A wall-mounted robot arm takes its supply through the side of its cast base. This part closes the opening there and carries the sockets. Positions are from the opening's centre, x across and y up.
- Seat in the casting: recess 58.6 × 116.6 mm with R7.3 corners, round a 40 × 96 mm window; M4 threads at x ±23, y ±52.
- Three sockets, M23, M17 and M12: square flanges of 28, 25 and 20 mm; spigot holes of 20, 16 and 11 mm; four screws each, M3 on a 22.6 mm square, M3 on 19.8 and M2.5 on 14. M23 and M17 carry 400 V; the casting is earthed.
- One air union with an M12 × 1 thread and a 15 mm collar.
- The harness is made up on the part before it is fitted, and goes in through the window.
- Hire crews tighten the coupling nuts by hand, often, in dust and oil mist.
- 100 a year.

Everything must mount from the front and pass a 40 mm wide window, so the sockets stand in a column: M23 at the bottom, M17 in the middle, M12 and air side by side on top. The M23 and M17 barrels are 18 mm apart, which leaves room for the coupling nuts. All socket screws land inside the window, clear of the casting.

The plate is 58 × 116 mm, 0.3 mm smaller than its recess all round. It is 5 mm of 6061, which gives the M12 × 1 union five turns of thread and the M3 screws ten, without nuts behind. Milling cuts outline, spigot holes, threads and countersinks on one machine. The four M4 fixing screws are countersunk, so their heads stay out of the way of hands and nuts. The plate is painted against the oil mist, but paint doesn't seal its joint with the casting, so the plate is fitted on a thin bead of oil-resistant, neutral-curing silicone. The bead runs round the window and outside the four fixing screws, since their threads are open to the inside; at the corners it has 3.3 mm between screw hole and edge. It is laid on the plate's back once the harness is through the window, and renewed whenever the plate comes off. Paint all over would also leave plate and sockets without a sure earth. The socket seats, to the full size of the flanges, all threads and the four countersinks are therefore masked, so that the fixing screws join bare metal to the earthed casting. The casting's designer is asked to keep its four M4 threads free of paint too.

The model, in CadQuery:

```python
"""Socket plate. Carries three flange receptacles, each on four screws, and the air union; the harness is made up on it"""

import cadquery as cq

CLEAR = {3: 3.4, 4: 4.5, 5: 5.5, 6: 6.6, 8: 9}
SOCKET_W = 58
SOCKET_H = 116
SOCKET_T = 5
SOCKET_R = 7
SOCKET_SCREWS = [(a, b) for a in (-23, 23) for b in (-52, 52)]
PORTS = {"drive 1": (0, -35), "drive 2": (0, 3), "tool": (11, 35), "air": (-11, 35)}  # the sizes differ, so that no two leads can be crossed
AIR_PORT_D = 12
RECEPTACLES = {
    "drive 1": {"hole": 20, "square": 22.6, "screw": 3},
    "drive 2": {"hole": 16, "square": 19.8, "screw": 3},
    "tool": {"hole": 11, "square": 14, "screw": 2.5},
}


def flange_screws(size, x=0, y=0):
    """The four screws of a receptacle whose centre lies at x, y."""
    return [(x + a * size["square"] / 2, y + b * size["square"] / 2) for a in (-1, 1) for b in (-1, 1)]


def countersunk_hole(places, m):
    """For ISO 10642."""
    return places.cskHole(CLEAR[m], 2.25 * m, 90)


# Painted, with socket seats, threads and countersinks masked for the earth; fitted on a bead of sealant that runs outside the fixing screws
plate = (
    cq.Workplane("XY")
    .rect(SOCKET_W, SOCKET_H)
    .extrude(SOCKET_T)
    .edges("|Z")
    .fillet(SOCKET_R)
    .faces(">Z")
    .workplane(origin=(0, 0, SOCKET_T))
)
plate = countersunk_hole(plate.pushPoints(SOCKET_SCREWS), 4)
for port, size in RECEPTACLES.items():
    plate = plate.pushPoints([PORTS[port]]).hole(size["hole"])
    plate = plate.pushPoints(flange_screws(size, *PORTS[port])).hole(size["screw"])
plate = plate.pushPoints([PORTS["air"]]).hole(AIR_PORT_D)

result = plate
```
